Carries a worm shaft and swings it out of mesh; 300 a year. Datum: the body's outer face, z = 0, z outwards; sleeve axis at the origin, 0° towards the wheel.

- Body bore: 52 mm to z = −46, then 48.5 mm. An 18 mm locking cotter breaks in at z = −35. Oil enters at z = −58, 205°.
- Worm, in mesh: 5 mm from the origin at 65°. A 75° turn must withdraw it by more than 5 mm.
- Worm shaft: 21.96 mm journal, 30 mm collar against z = −117. Thrust bearing, 35 mm across and 10 high, on z = 1.
- Keeper: 20 mm head at 41 mm radius, 139°, from z = 4.1 to 9, on an 11 mm stem. It ends the swing.
- Stop pin: 5 mm, at 29.5 mm radius, 163°, reaching inwards.
- Graduated collar on z = 12, two M4 screws 26 mm from the worm axis.
- Thrust 1.8 kN. Oil stays in, coolant out.

The worm journal and its collar run directly on the sleeve, so it is ductile iron, which bears well when oiled. Thrust on the inner end is 1,800 / 327 = 5.5 MPa.

The outside is turned, then the 22 mm bore is reamed 5 mm off centre. The thinnest wall round the bore, under the outer seal's groove, is 24.2 − 1.7 − 5 − 11 = 6.5 mm.

The nose is 48.46 mm and the part behind the flange 51.96 mm. The outer O-ring sits on the nose at z = −52, so it passes the cotter's hole during assembly without being cut. A second gland under the bearing seals the shaft. A 5 mm hole at z = −58 leads oil to the journal.

The flange is 70 mm across and 12 mm thick. An arc-shaped notch, 20.5 mm wide, leaves a 4 mm lip under the keeper's head. The head holds the sleeve in, and the notch's end stops the swing at 75°. The bearing seat is 35.5 mm, because the bearing centres on its shaft.

The model, in FreeCAD:

```python
"""Eccentric sleeve. The worm runs off centre in it; the notch in its flange ends the swing out of mesh.
Its O-ring sits on the smaller nose, and so passes the cross holes of the bore without touching."""

import FreeCAD as App
import Part
from FreeCAD import Vector
from math import cos, radians, sin

PLAY = 0.04
TIGHT = 0.02
PITCH = {3: 0.5, 4: 0.7, 5: 0.8, 6: 1, 8: 1.25, 10: 1.5, 12: 1.75, 20: 1, 38: 1.5}
CORD, SQUEEZE, GLAND_W = 2, 0.25, 3.2  # O-rings
GLAND = 2 * (CORD - SQUEEZE)

# A thrust ball bearing, ISO 104. It centres on its shaft, and floats in its seat.
WORM_BEARING_D = 35
WORM_BEARING_SEAT = WORM_BEARING_D + 0.5

WORM_FACE = 173
WORM_COLLAR = 56
JOURNAL_D = 22
SLEEVE_D, SLEEVE_NOSE, SLEEVE_STEP, SLEEVE_FLANGE, THROW, THROW_ANGLE, SWING = 52, 48.5, 45, (70, 12), 5, 65, 75
STOP_PIN, KEEPER_AT, KEEPER_D, KEEPER_LIP = (29.5, 163), (41, 139), 20, 4
SEAL_Z = -52


def polar(r, angle, z=0):
    return Vector(r * cos(radians(angle)), r * sin(radians(angle)), z)


def circle(r, count, start=0):
    return [polar(r, start + 360 * k / count) for k in range(count)]


WORM_OFFSET = polar(THROW, THROW_ANGLE)
COLLAR_Z = WORM_FACE + SLEEVE_FLANGE[1]
WORM_BEARING_Z = COLLAR_Z - 11
COLLAR_SCREWS = circle(26, 2)
DOWN = Vector(0, 0, -1)


def turn(points):
    """A turned piece, from its half section through (diameter, z) or (diameter, z, chamfer)."""
    corners = [Vector(d / 2, 0, z) for d, z, *_ in points]
    section = []
    for i, (d, z, *chamfer) in enumerate(points):
        corner = corners[i]
        if chamfer:
            for neighbour in (corners[i - 1], corners[(i + 1) % len(corners)]):
                section.append(corner + (neighbour - corner).normalize() * chamfer[0])
        else:
            section.append(corner)
    face = Part.Face(Part.makePolygon(section + section[:1]))
    return face.revolve(Vector(0, 0, 0), Vector(0, 0, 1), 360)


def groove(d, z, width=3, depth=1):
    """Four points of a half section, in a journal of diameter d."""
    return (d, z - width / 2), (d - 2 * depth, z - width / 2), (d - 2 * depth, z + width / 2), (d, z + width / 2)


def slot_arc(r, start, end, width, z):
    """A face along an arc about the z axis, with round ends."""
    inner, outer = r - width / 2, r + width / 2
    middle = (start + end) / 2
    return Part.Face(Part.Wire([
        Part.Arc(polar(outer, start, z), polar(outer, middle, z), polar(outer, end, z)).toShape(),
        Part.Arc(polar(outer, end, z), polar(r, end, z) + polar(width / 2, end + 90), polar(inner, end, z)).toShape(),
        Part.Arc(polar(inner, end, z), polar(inner, middle, z), polar(inner, start, z)).toShape(),
        Part.Arc(polar(inner, start, z), polar(r, start, z) + polar(width / 2, start - 90), polar(outer, start, z)).toShape(),
    ]))


def drill(place, d, depth, into=DOWN):
    """A hole's tool. It starts 1 mm outside the metal."""
    return Part.makeCylinder(d / 2, depth + 1, place - into, into)


def tap(place, d, depth):
    """A thread's tools: the thread, and the hole under it."""
    return [drill(place, d, depth), drill(place, round(d - PITCH[d], 1), depth + 3 * PITCH[d])]


NOTCH, NOTCH_W = (KEEPER_AT[1] - SWING + 0.3, KEEPER_AT[1] + 8), KEEPER_D + 0.5
SLEEVE_OUTLINE = [(0, WORM_COLLAR - WORM_FACE), (SLEEVE_NOSE - PLAY, WORM_COLLAR - WORM_FACE, 1), *groove(SLEEVE_NOSE - PLAY, SEAL_Z, GLAND_W, (GLAND - PLAY) / 2),
                  (SLEEVE_NOSE - PLAY, -SLEEVE_STEP), (SLEEVE_D - PLAY, -SLEEVE_STEP, 0.5), (SLEEVE_D - PLAY, 0), (SLEEVE_FLANGE[0], 0), (*SLEEVE_FLANGE, 0.5), (0, SLEEVE_FLANGE[1])]

sleeve = turn(SLEEVE_OUTLINE)
notch = slot_arc(KEEPER_AT[0], NOTCH[0], NOTCH[1], NOTCH_W, KEEPER_LIP)
sleeve = sleeve.cut(notch.extrude(Vector(0, 0, SLEEVE_FLANGE[1])))

top = WORM_OFFSET + Vector(0, 0, SLEEVE_FLANGE[1])
gland = WORM_OFFSET + Vector(0, 0, WORM_BEARING_Z - WORM_FACE)
gland_sink = (JOURNAL_D + GLAND + 1) / 2

holes = [drill(top, JOURNAL_D, COLLAR_Z - WORM_COLLAR + 1)]  # journal
for screw in COLLAR_SCREWS:
    holes += tap(top + screw, 4, 8)
holes += [
    drill(polar(*STOP_PIN, SLEEVE_FLANGE[1]), 5 - TIGHT, 13),  # pin
    drill(top, WORM_BEARING_SEAT, COLLAR_Z - WORM_BEARING_Z),  # bearing
    drill(gland, JOURNAL_D + GLAND, GLAND_W),  # gland
    Part.makeCone(gland_sink, 0, gland_sink, gland, DOWN),  # countersink of the gland, 90 degrees
    drill(polar(SLEEVE_NOSE / 2, 205, -58), 5, 24, polar(-1, 205)),  # oilway
]
for hole in holes:
    sleeve = sleeve.cut(hole)

result = sleeve.removeSplitter()
Part.show(result)
```
